Plastic strips and skegs protect the underside of a small boat. They creep when clamped and grow with heat, yet the screws that hold them must stay tight and watertight. This part stands between each screw and the hull.

- Hull: ASA, 4.2 mm thick, backed inside; allow 15 MPa on its face. A bonded sealing washer under the nut inside, and sealant on the screw, keep the water out.
- Screw: M5 countersunk, 90°, head 11.2 mm in diameter, put in from below at 1.4 N m.
- Held parts: HDPE, 10 mm thick at the strips and thicker at the skegs. Their holes and recesses will be made to suit, up to 20 mm wide. At most screws the strip must slide 1.1 mm each way.
- No metal may reach the strip's lower face, which rubs on a pond liner.
- Permanently in pond water, some of it salty.
- Twelve per boat, 300 a year.

The clamp has to run through metal only, from the screw's head to the hull. That makes a flanged bush, turned from 316 bar because it lives in salty water.

The body is 13 mm in diameter. At 1.4 N m the screw pulls with about 1,400 N; with the 5.5 mm bore and a 0.3 mm chamfer, the face against the hull has 97 mm², so the pressure is about 14 MPa. A 12 mm body would exceed the 15 MPa allowed.

The body is 6 mm long and sets the room for the HDPE, which is kept but never squeezed and can slide in a slotted hole. For that, the HDPE left under the flange must be cut to 5.8 mm, which gives it 0.2 mm of play. An 18 mm flange, 3 mm thick, retains it.

The screw's head is sunk flush: its countersink is 2.85 mm deep and so just fits in the flange. The whole bush stands 9 mm high and stays 1 mm inside the face of a 10 mm strip.

CAD program (CadQuery, mm):

```python
"""Keel bush."""

import cadquery as cq

BUSH_D = 13
BUSH_L = 6
BUSH_FLANGE = 18
BUSH_FLANGE_T = 3
LEAD_IN = 0.6
SUNK_HEAD = {4: (8.96, 2.48, 2.5), 5: (11.2, 3.1, 3)}
CLEAR = {3: 3.4, 4: 4.5, 5: 5.5, 6: 6.6}


def make_keel_bush():
    """Its screw draws it hard against the hull, and its flange keeps the strip or skeg.

    Drawn upside down: the face against the hull lies at z = 0, and z points down in the boat.
    """
    return (
        cq.Workplane("XY")
        .circle(BUSH_D / 2)
        .extrude(BUSH_L)
        .faces(">Z")
        .workplane()
        .circle(BUSH_FLANGE / 2)
        .extrude(BUSH_FLANGE_T)
        .faces("<Z or >Z")
        .edges()
        .chamfer(LEAD_IN / 2)
        .faces(">Z")
        .workplane()
        .cskHole(CLEAR[5], SUNK_HEAD[5][0], 90)
    )


result = make_keel_bush()
```
